A child aims the solar panel of a toy rover by hand: this tray holds the panel on the mast's ball, tilts at least 20° any way, turns 90° each way, stays put, and comes off undamaged when pulled with less than 10 N. The bought panel is 37 x 28.5 mm, 1.6 mm thick at its edge under a domed top, weighs 3.9 g, and has two 0.6 mm leads soldered beneath it, 11.5 mm either side of its middle, which run down through the open top of the ball, 3.8 mm wide, and mustn't be pulled at their joints. The ball is 9.0 mm in diameter on a 5.8 mm neck, and a stub on its front, 2 mm wide and 1 to 2 mm above its centre, reaches 5.15 mm from that centre to end the turn; 100,000 trays a year, used at up to 60 °C.

Clips and a snap socket in one piece call for a tough moulded plastic, so the tray is ABS. Its pocket is 0.4 mm larger than the panel. Two end clips hook 0.7 mm over it and still catch 0.5 mm when it slides to one end. Windows 22 mm long free them from the floor, so they can bend.

Under the floor, a collar surrounds the ball. Two fixed lips in front and two on sprung jaws catch 0.25 mm or more under the ball and draw it up into a cup, which gives the friction. The lips bear on the ball's slope, so a pull opens the jaws.

The collar's rim lies 3.4 mm below the ball's centre. Its 10.7 mm bore meets the neck at 30°; at some turns the stub stops it at about 25°. A fixed finger carries the rim across the gap between the jaws. Ribs in the jaws meet the stub at 90°. Slots 0.5 mm wide grip the leads before their solder joints.

The part in CadQuery (millimetres):

```python
"""Tray. Built about the mast's axis. z is the height over the ground, with the ball's centre at 48.6, and x runs toward the rover's tail, so the front is at -x."""

from math import cos, radians, sin, sqrt, tan
import cadquery as cq

WALL = 1.0
THIN = 1.0  # ribs and bosses
DRAFT = 1.0
LEAN = tan(radians(DRAFT))
LEAD_IN = 0.3
FAR = 60  # reach of cutting bodies
MAST_NECK_D = 5.8
BALL_Z, BALL_D, PANEL_TILT = 48.6, 9, 30
STUB_WIDTH = 2
STUB_Z = (1, 2)
COLLAR_D, COLLAR_Z, COLLAR_SLIT, COLLAR_SLIT_TOP = 13, 45.2, 2.4, 51.5
COLLAR_BORE = 2 * ((MAST_NECK_D / 2 + (BALL_Z - COLLAR_Z) * sin(radians(PANEL_TILT))) / cos(radians(PANEL_TILT)) + 0.02)  # its rim stops on the mast's neck
COLLAR_BARB, LIP_LAND, LIP_Y = 0.25, 0.2, (1.6, 2.8)  # four lips under the ball's equator, and where the two fixed ones lie beside the slit
JAW_ROOT, JAW_GAP, JAW_ROOM = 65, 5.4, 1.8  # from this angle the collar's sides are free of the floor, as two jaws that end at a gap behind
COLLAR_BLEND = 1.0
JAW_PRELOAD = 0.18  # each jaw springs out by this at its lip
STOP_Y, STOP_PLAY = 3.3, 0.12  # a rib in each jaw, which the stub meets: its inner end, and its room round the ball
BRIDGE_REACH, CUP_D, WIRE_HOLE = 9.5, 5, 3.1  # the bridge over the collar, and its cup that rests on the ball
BACKSTOP_ROOT, BACKSTOP_TIP = 4.2, 0.95  # the finger between the jaws: the radius of its inner face at the bridge, and its thickness at the rim
CUP_RISE = 0.9  # the cup stands this far above the floor, so its ring keeps its depth over the relief
CUP_RELIEF, CUP_FRONT, CUP_LAND = 1.2, -0.4, 0.5  # the cup stands off the ball by two leads' thickness ahead of this x, and behind it bears on a land at its outer edge
PANEL_LENGTH = 37
PANEL_WIDTH = 28.5
PANEL_EDGE = 1.6
PANEL_PLAY = 0.4
PANEL_Z = 56.3
TRAY_Z, TRAY_HEIGHT, TRAY_CORNER = 53.2, 4, 1.2
TRAY_LENGTH, TRAY_WIDTH = PANEL_LENGTH + PANEL_PLAY + 2 * WALL, PANEL_WIDTH + PANEL_PLAY + 2 * WALL
CLIP_WIDTH, CLIP_TOP, CLIP_BARB, CLIP_SEAT = 5.8, 60, 0.7, PANEL_Z + PANEL_EDGE + 0.5
CLIP_WINDOW = 22  # over this length a clip's wall is free of the floor
RELIEF_Y, RELIEF_WIDTH, RELIEF_DEPTH, RELIEF_FLARE = 5.5, 1.0, 2.6, 0.5  # the rear clip has the same slots
LEDGE_X, LEDGE_LENGTH = 14.5, 3.5  # ribs under the panel
GRIP_Y, GRIP_LENGTH, GRIP_SQUEEZE = 8.8, 3.4, 0.1  # slotted ribs that take the pull of the leads off the pads
WIRE_D = 0.6


def across(points, y0=-FAR, y1=FAR):
    """A side outline, extruded from y0 to y1."""
    return cq.Workplane("XZ", origin=(0, y0, 0)).polyline(points).close().extrude(y0 - y1)


def block(xs, ys, root, tip, draft=DRAFT):
    """A block that has these sizes at the height of its root and narrows toward its tip."""
    (x0, x1), (y0, y1) = sorted(xs), sorted(ys)
    return (
        cq.Workplane("XY", origin=((x0 + x1) / 2, (y0 + y1) / 2, root))
        .rect(x1 - x0, y1 - y0)
        .extrude(tip - root, taper=draft)
    )


def about(middle, size):
    return middle - size / 2, middle + size / 2


def turned(profile):
    """A profile (radius, height), revolved about the mast's axis."""
    return cq.Workplane("XZ").polyline(profile).close().revolve(360, (0, 0, 0), (0, 1, 0))


def post(d, tip, root, draft=DRAFT):
    """A round post with diameter d at its tip, which widens toward its root."""
    return turned([(0, tip), (d / 2, tip), (d / 2 + abs(root - tip) * tan(radians(draft)), root), (0, root)])


def ball(radius):
    return cq.Workplane("XY", origin=(0, 0, BALL_Z)).sphere(radius)


def clip(side):
    """A hook on an end wall of the tray, with its lead-in."""
    inside, seat = (PANEL_LENGTH + PANEL_PLAY) / 2, CLIP_SEAT
    nose, rim = PANEL_LENGTH / 2 - CLIP_BARB, TRAY_Z + TRAY_HEIGHT
    outline = (
        cq.Workplane("YZ")
        .center(0, CLIP_TOP - TRAY_HEIGHT)
        .rect(CLIP_WIDTH, 2 * TRAY_HEIGHT)
        .extrude(side * FAR)
        .edges("|X")
        .fillet(0.9)
    )
    return across([(side * x, z) for x, z in ((inside, rim), (TRAY_LENGTH / 2, rim), (TRAY_LENGTH / 2 - 0.05, CLIP_TOP), (inside + 0.1, CLIP_TOP), (nose, seat + 0.5), (nose, seat), (inside, seat))]).intersect(outline)


def clip_window(side):
    """The opening under a hook. It runs on past the slots, and frees the clip's arm from the floor."""
    xs = side * (PANEL_LENGTH / 2 - CLIP_BARB - THIN), side * ((PANEL_LENGTH + PANEL_PLAY) / 2 + 0.11)
    return block(xs, about(0, CLIP_WINDOW), TRAY_Z - 1, CLIP_SEAT)


def relief_slots(side):
    """The slots beside a clip, with round feet and flared mouths."""
    rim, half = TRAY_Z + TRAY_HEIGHT, RELIEF_WIDTH / 2
    mouths = cq.Workplane("YZ", origin=(side * PANEL_LENGTH / 2, 0, 0)).pushPoints([(-RELIEF_Y, rim), (RELIEF_Y, rim)])
    slots = mouths.slot2D(2 * RELIEF_DEPTH, RELIEF_WIDTH, 90).extrude(side * 2 * WALL)
    flares = mouths.polygon(4, 2 * (half + RELIEF_FLARE)).extrude(side * 2 * WALL)
    return slots.union(flares)


def polar(radius, angle):
    return radius * cos(radians(angle)), radius * sin(radians(angle))


def collar_windows():
    # The openings in the floor on both sides of the bridge: over the lips, and round the jaws
    middle, way = (COLLAR_D + JAW_ROOM) / 2, 180 - JAW_ROOT
    outer, inner, lips = middle + JAW_ROOM / 2, middle - JAW_ROOM / 2, COLLAR_BORE / 2 + 0.2
    (x, y), (dx, dy) = polar(middle, way), polar(JAW_ROOM / 2, way + 90)
    return (
        cq.Workplane("XY", origin=(0, 0, TRAY_Z))
        .moveTo(outer, 0)
        .threePointArc(polar(outer, way / 2), polar(outer, way))
        .threePointArc((x + dx, y + dy), polar(inner, way))
        .lineTo(*polar(lips, way))
        .threePointArc(polar(lips, (way + 180) / 2), (-lips, 0))
        .close()
        .extrude(WALL + 0.1, both=True)
        .mirror("XZ", union=True)
        .cut(cq.Workplane("XY", origin=(0, 0, TRAY_Z)).box(FAR, COLLAR_SLIT, 4 * WALL))
        .cut(cq.Workplane("XY", origin=(0, 0, TRAY_Z)).circle(CUP_D / 2).extrude(2 * WALL, both=True))
    )


def stop_face(behind, z):
    """The x of a stop rib's front, or of what lies that far behind it. The rib leans forward, for draft."""
    return STUB_WIDTH / 2 + behind - (z - BALL_Z - STUB_Z[0]) * LEAN * 0.6


def lip_zones(side):
    """Where the lips lie in the collar: the fixed pair in front (-1), the jaws' pair behind the stop ribs (1)."""
    low, high = COLLAR_Z - 1, PANEL_Z
    if side < 0:
        zone = block((-FAR, -CUP_D / 2), LIP_Y, low, high, 0)
    else:
        zone = across([(stop_face(THIN, low), low), (FAR, low), (FAR, high), (stop_face(THIN, high), high)], JAW_GAP / 2 - 0.5, FAR)
    return zone.mirror("XZ", union=True)


def lip_crest():
    return BALL_Z - sqrt((BALL_D / 2) ** 2 - (BALL_D / 2 - COLLAR_BARB) ** 2)


def over_lips():
    """The room over the lips, which widens upward."""
    room = post(COLLAR_BORE, lip_crest() + LIP_LAND, TRAY_Z + WALL + 0.1, 0.6)
    return lip_zones(-1).union(lip_zones(1)).intersect(room)


def collar():
    """The socket of the mast's ball. Two fixed lips in front and two on the sprung jaws draw the ball up into the bridge's cup."""
    radius, mouth, crest, top = BALL_D / 2, COLLAR_BORE / 2, lip_crest(), TRAY_Z + WALL
    land = sqrt(radius**2 - (BALL_Z - crest - LIP_LAND) ** 2)
    stops = (
        across([(stop_face(behind, z), z) for behind, z in ((0, COLLAR_Z), (THIN, COLLAR_Z), (THIN, top), (0, top))], STOP_Y, FAR)
        .mirror("XZ", union=True)
        .intersect(turned([(mouth, COLLAR_Z), (mouth + 0.2, crest), (mouth + 0.2, top), (0, top), (0, BALL_Z), (radius + STOP_PLAY, BALL_Z), (radius + STOP_PLAY, crest - 0.6)]))
        .cut(ball(radius + STOP_PLAY - 0.01))
    )
    part = (
        post(COLLAR_D - 0.5, COLLAR_Z, top, 2)
        .faces("<Z")
        .edges()
        .fillet(0.45)
        .cut(post(COLLAR_BORE, COLLAR_Z, top, -0.6))
        .cut(over_lips())
        .union(stops)
    )
    for side, preload in ((-1, 0), (1, JAW_PRELOAD)):
        lips = turned([(mouth, COLLAR_Z), (mouth + 0.2, crest + LIP_LAND), (land - preload, crest + LIP_LAND), (radius - COLLAR_BARB - preload, crest)])
        part = part.union(lips.intersect(lip_zones(side)))
    slit = (
        block((-FAR, 0), about(0, COLLAR_SLIT + 0.2), COLLAR_Z, COLLAR_SLIT_TOP, 0.6)
        .faces(">Z")
        .edges("|X")
        .fillet(1)
    )
    return part.cut(block((0, FAR), about(0, JAW_GAP), COLLAR_Z, top, 0.6)).cut(slit)


def backstop():
    # A finger that hangs from the bridge and carries the collar's rim across the jaws' gap. It ends the tilt toward the tail
    mouth, half = COLLAR_BORE / 2, COLLAR_SLIT / 2
    edge = [(half, TRAY_Z), (half, TRAY_Z - COLLAR_BLEND), (half - (TRAY_Z - COLLAR_Z) * LEAN * 0.6, COLLAR_Z)]
    front = cq.Workplane("YZ").polyline([(-y, z) for y, z in reversed(edge)] + edge).close().extrude(FAR)
    return turned([(mouth, COLLAR_Z), (mouth + BACKSTOP_TIP, COLLAR_Z), (COLLAR_D / 2, TRAY_Z), (BACKSTOP_ROOT, TRAY_Z)]).intersect(front)


def cup_relief():
    # Keeps the leads' way between the cup and the ball open when the tray is pressed past its stops
    land = CUP_D / 2 - CUP_LAND
    return (
        ball(BALL_D / 2 + CUP_RELIEF)
        .intersect(block((-CUP_D, CUP_FRONT), about(0, CUP_D + THIN), BALL_Z + BALL_D / 2 - WALL, PANEL_Z, 0))
        .union(turned([(0, BALL_Z), (land, BALL_Z), (land, BALL_Z + sqrt((BALL_D / 2) ** 2 - land**2)), (WIRE_HOLE / 2, TRAY_Z + LEAD_IN), (0, TRAY_Z + LEAD_IN)]))
    )


floor, rim = TRAY_Z + WALL, TRAY_Z + TRAY_HEIGHT
tray = (
    cq.Workplane("YX", origin=(0, 0, rim))
    .placeSketch(cq.Sketch().rect(TRAY_WIDTH, TRAY_LENGTH).vertices().fillet(TRAY_CORNER))
    .extrude(TRAY_HEIGHT, taper=DRAFT)
    .faces("<Z")
    .edges()
    .fillet(0.4)
    .cut(block(about(0, PANEL_LENGTH + PANEL_PLAY), about(0, PANEL_WIDTH + PANEL_PLAY), floor, rim, 0))
)
# at the collar's root
blend = turned([(COLLAR_BORE / 2, TRAY_Z), (COLLAR_D / 2 + COLLAR_BLEND, TRAY_Z), (COLLAR_D / 2 - 0.1, TRAY_Z - COLLAR_BLEND), (COLLAR_BORE / 2, TRAY_Z - COLLAR_BLEND)])
tray = tray.union(blend).cut(collar_windows())
for side in (-1, 1):
    for x in (-LEDGE_X, LEDGE_X):
        tray = tray.union(block(about(x, THIN), (side * (PANEL_WIDTH / 2 - LEDGE_LENGTH), side * (PANEL_WIDTH + WALL) / 2), floor, PANEL_Z))
    tray = tray.union(block(about(0, GRIP_LENGTH), about(side * GRIP_Y, THIN), floor, PANEL_Z))
    tray = tray.cut(block(about(0, WIRE_D - GRIP_SQUEEZE), about(side * GRIP_Y, 2 * THIN), floor, PANEL_Z, 0))
    tray = tray.union(block((side * (WIRE_HOLE / 2 + 0.1), side * BRIDGE_REACH), about(0, THIN + 0.1), floor, PANEL_Z))  # the bridge's ribs carry the panel
tray = tray.union(collar()).union(backstop())
cup = post(CUP_D, BALL_Z + 1, floor + CUP_RISE, 0).cut(ball(BALL_D / 2))
tray = tray.union(cup).cut(cup_relief())
# the wires' hole, with a lead-in
mouth = floor + CUP_RISE
tray = tray.cut(turned([(0, mouth), (WIRE_HOLE / 2 + 0.1, mouth), (WIRE_HOLE / 2, mouth - 0.1), (WIRE_HOLE / 2, BALL_Z), (0, BALL_Z)]))
for side in (-1, 1):
    tray = tray.union(clip(side)).cut(clip_window(side)).cut(relief_slots(side))

result = tray
```
